Each cleaning roller of a pool robot is a PVC tube, 63 mm outside with a 2 mm wall, under a sponge sleeve about 88 mm across that ends flush with it. Design the piece that joins each tube end to the drive axle, a drawn stainless hexagon of 8 mm across flats running right through. If the roller jams, one end may have to pass 7.7 N m; each also carries 40 N across the axis. Taking the tube's end as zero, the wheel's hub begins 3 mm further out. Inward there is free length. The tube must fill with water quickly when the robot goes in and let its air out, or the roller floats. The sponge must not creep off the end. 80,000 pieces a year, in chlorinated water.

I choose a moulded ABS plug with a flange. ABS can be solvent-cemented to PVC, and the joint is hardly loaded: 7.7 N m at 29.5 mm radius is 261 N, on 59π x 20 = 3,700 mm² of bond.

The plug is 58.9 mm across and 20 mm deep. A round relief at its root lets the tube's end seat squarely on the flange. That flange is 2.5 mm thick, leaving 0.5 mm to the wheel, and 80 mm across, so it backs most of the sponge's end.

Inside, a tube round the axle is tied to the plug's wall by six ribs of 1.8 mm, which carry the torque without a thick section. The hexagon is 8.1 mm across flats and runs straight over its whole length but for the 0.8 mm lead-in. A grip of only 3 mm at the flange, with draft further in, would not hold a full jam: 7.7 N m on six half flats of 2.3 x 3 mm, at a mean lever of 1.15 mm, is about 160 MPa, and ABS yields near 40, so the flats would begin to crush at about 2 N m. The 21.7 mm that run straight bring the pressure down to about 22 MPa; a full jam is still to be tested. The mould's core for the hexagon has no draft, so it is polished lengthwise and a sleeve pushes the hub off it. Six 10 mm holes in the flange reach out to the plug's wall, so whichever is uppermost vents nearly all the air. Both hubs are cemented with the axle through them, which lines up their hexagons.

The model, in build123d:

```python
"""Roller hub. z = 0 lies on the tube's end. The six holes reach out to its wall, so that the roller floods. Both hubs are cemented in with the axle through them, which clocks them."""

import math
from build123d import *

WALL = 2.5  # thickness of the flange
DRAFT = 0.6
LEAD = 0.8  # lead-in chamfers
ROLLER_TUBE = 63
ROLLER_WALL = 2
ROLLER_FLANGE = 80
ROLLER_PLUG = 20
AXLE_BORE = 8.1


def spot(axis, u, v, w):
    """The point (u, v) of a sketch that lies square to the axis, at w along it."""
    return Vector(*{"x": (w, u, v), "y": (u, w, v), "z": (u, v, w)}[axis])


def outline(axis, w, points, inset=0.0):
    """A closed sketch through corners (u, v, radius), set in by inset. axis may be a Plane."""
    place = (lambda p: spot(axis, p.X, p.Y, w)) if isinstance(axis, str) else (lambda p: axis.from_local_coords((p.X, p.Y, w)))
    corners = [Vector(p[0], p[1]) for p in points]
    turn = math.copysign(1, sum(p.cross(q).Z for p, q in zip(corners, corners[1:] + corners[:1])))
    runs = []
    for k, p in enumerate(corners):
        a, b = (p - corners[k - 1]).normalized(), (corners[(k + 1) % len(corners)] - p).normalized()
        bend = math.atan2(a.cross(b).Z, a.dot(b))
        p += Vector(-a.Y - b.Y, a.X + b.X) * (turn * inset / (1 + a.dot(b)))
        r = max(points[k][2] - inset * math.copysign(1, bend) * turn, 0.3) if len(points[k]) > 2 and points[k][2] else 0
        t = r * math.tan(abs(bend) / 2)
        runs.append([p - a * t, p + (b - a).normalized() * (r / math.cos(bend / 2) - r), p + b * t] if r else [p])
    edges = []
    for run, after in zip(runs, runs[1:] + runs[:1]):
        if len(run) == 3:
            edges.append(Edge.make_three_point_arc(*map(place, run)))
        edges.append(Edge.make_line(place(run[-1]), place(after[0])))
    return Wire(edges)


def rect(u0, u1, v0, v1, r=0):
    return [(u0, v0, r), (u1, v0, r), (u1, v1, r), (u0, v1, r)]


def pattern(points, count):
    """Corners repeated round the origin."""
    turns = [2 * math.pi * k / count for k in range(count)]
    return [(p[0] * math.cos(t) - p[1] * math.sin(t), p[0] * math.sin(t) + p[1] * math.cos(t), *p[2:]) for t in turns for p in points]


def hexagon(af):
    return pattern([(af / math.sqrt(3), 0)], 6)


def taper(length, draft=DRAFT):
    return abs(length) * math.tan(math.radians(draft))


def prism(axis, points, a, b, draft=0.0, inset=0.0):
    """An extrusion from a to b, which narrows toward b by the draft."""
    base = outline(axis, a, points, inset)
    if draft:
        return Solid.make_loft([base, outline(axis, b, points, inset + taper(b - a, draft))], ruled=True)
    return Solid.extrude(Face(base), spot(axis, 0, 0, b - a) if isinstance(axis, str) else axis.z_dir * (b - a))


def turned(axis, at, profile):
    """A profile (radius, place along the axis, corner radius) revolved."""
    way, out = spot(axis, 0, 0, 1), spot(axis, 0, -1, 0)
    plane = Plane(spot(axis, *at, 0), x_dir=out, z_dir=out.cross(way))
    return Solid.revolve(Face(outline(plane, 0, profile)), 360, Axis(plane.origin, way))


def creases(shape, hollow):
    """The sharp edges of shape: its inside corners if hollow, else its outside ones."""
    faces, found = {}, []
    for face in shape.faces():
        for edge in face.edges():
            faces.setdefault(edge, []).append(face)
    for edge, pair in faces.items():
        if len(pair) == 2:
            at = edge @ 0.5
            a, b = (face.normal_at(at) for face in pair)
            if a.get_angle(b) > 20 and (a.cross(b).dot(edge % 0.5) < 0) == hollow:
                found.append(edge)
    return found


def hex_lead(mouth, way):
    return prism("z", hexagon(AXLE_BORE), mouth + way * LEAD, mouth, -30)


r = ROLLER_TUBE / 2 - ROLLER_WALL - 0.05
with BuildPart() as hub:
    add(turned("z", (0, 0), [(0, WALL), (ROLLER_FLANGE / 2, WALL, 1), (ROLLER_FLANGE / 2, 0), (r + 1.8, 0), (r + 1, 0.7, 0.6), (r, 0.7, 0.6), (r - taper(ROLLER_PLUG), -ROLLER_PLUG, 0.6),
                             (r - 2, -ROLLER_PLUG), (r - 2.3, 0), (7.3, 0), (7, -ROLLER_PLUG), (0, -ROLLER_PLUG)]))  # a round relief at the plug's root lets the tube's end seat on the flange
    with PolarLocations(0, 6, 30):
        add(prism("z", rect(6, r - 1, -0.9, 0.9), 0, 4 - ROLLER_PLUG, DRAFT))
    fillet([e for e in creases(hub.part, True) if math.hypot((e @ 0.5).X, (e @ 0.5).Y) < r - 1 and (e @ 0.5).Z > 5 - ROLLER_PLUG], 1)
    add([prism("z", hexagon(AXLE_BORE), WALL, -ROLLER_PLUG), hex_lead(-ROLLER_PLUG, 1)], mode=Mode.SUBTRACT)  # straight, so that the axle bears all along it
    with PolarLocations(r - 7.5, 6):
        Cylinder(5, 2 * WALL + 1, mode=Mode.SUBTRACT)

result = hub.part
```
